A music box is wound by a lever through a 24-tooth ratchet wheel, and this pawl does two jobs there: one copy drives the wheel and another holds it while the lever returns, so 120 are needed a year. The wheel is 3 mm thick, with radial tooth faces from 13.2 to 16 mm radius, and the pawl swings on a shoulder 6.35 mm across and 3.2 mm high, 22.5 mm from the wheel's centre. A straight 0.6 mm spring wire, which comes in from the side away from the wheel, with its axis 2.3 mm off the line of centres on the side away from the nose, and ends 8 mm from the pivot, must keep it engaged; a careless 100 N on the 150 mm lever puts about 1,030 N on one tooth.

With 1,030 N on one tooth, the pawl should be pushed, not bent. Its nose meets the wheel 45° round from the line of centres. There the tooth's push runs almost straight to the pivot and passes it by about 0.6 mm, on the side that draws the nose deeper into the tooth. The spring therefore only has to bring the pawl down. Some bending remains in the neck, which curves round a tooth tip: the push passes 3.05 mm from the middle of its 5.8 mm width, just outside the steel. That gives about 1,030 / (3 × 5.8) × (1 + 6 × 3.05 / 5.8) = 246 MPa at the inner edge, which hardened O1 bears easily.

It is 3 mm thick, like the wheel, which leaves 0.2 mm of play under the screw's head. It is milled from O1 tool steel, its 6.5 mm hole reamed, and then hardened, because the nose rubs over every tooth. The rounded corners leave flat contact only from about 14.7 to 16 mm radius, and the driving pawl overlaps the wheel by 2.7 mm, so the contact pressure is about 1,030 / (2.7 × 1.3) = 293 MPa.

At least 2.3 mm of steel surrounds the hole, and beside the pivot the body stays 0.9 mm clear of the tooth tips. A short tail reaches 10 mm from the pivot and gives the wire a flat edge to press on.

The part in CadQuery (millimetres):

```python
"""Click, or pawl: its pivot is at the origin and the wheel's centre at x = -22.5."""

from math import cos, radians, sin, tan
import cadquery as cq


def polar(r, angle, centre=(0, 0)):
    return centre[0] + r * cos(radians(angle)), centre[1] + r * sin(radians(angle))


PLATE_T = 3
CLICK_HOLE = 6.5
RATCHET_TEETH, RATCHET_R, RATCHET_ROOT, CLICK_AT, CLICK_NOSE = 24, 16, 13.2, 22.5, 45


def outline(points):
    """A closed wire through corners (x, y), or (x, y, radius) where they are rounded; the first is sharp."""
    corners = [cq.Vector(*p[:2]) for p in points]
    wire = cq.Workplane("XY").moveTo(*points[0])
    for k in range(1, len(points)):
        at = corners[k]
        a, b = ((corners[j % len(points)] - at).normalized() for j in (k - 1, k + 1))
        r, half = points[k][2] if len(points[k]) > 2 else 0, a.getAngle(b) / 2
        if r:
            start, end = at + a * (r / tan(half)), at + b * (r / tan(half))
            middle = at + (a + b).normalized() * (r / sin(half) - r)
            wire = wire.lineTo(start.x, start.y).threePointArc((middle.x, middle.y), (end.x, end.y))
        else:
            wire = wire.lineTo(at.x, at.y)
    return wire.close()


nose = [polar(r, a, (-CLICK_AT, 0)) for r, a in ((RATCHET_R + 1, CLICK_NOSE), (RATCHET_ROOT, CLICK_NOSE), (RATCHET_R, CLICK_NOSE - 360 / RATCHET_TEETH + 2))]
click = (
    outline([nose[0], (*nose[1], 0.8), (*nose[2], 2), (-5.6, 4, 4), (-5.6, -5.6, 5.4), (3.8, -5.6, 3.5), (5.6, -2, 1.6), (10, -2, 0.5), (10, 1.5, 1.5), (5.5, 3.5, 2), (-4, 12.5, 5)])
    .extrude(PLATE_T)
    .faces(">Z").workplane(origin=(0, 0, PLATE_T))
    .hole(CLICK_HOLE)
)

result = click
```
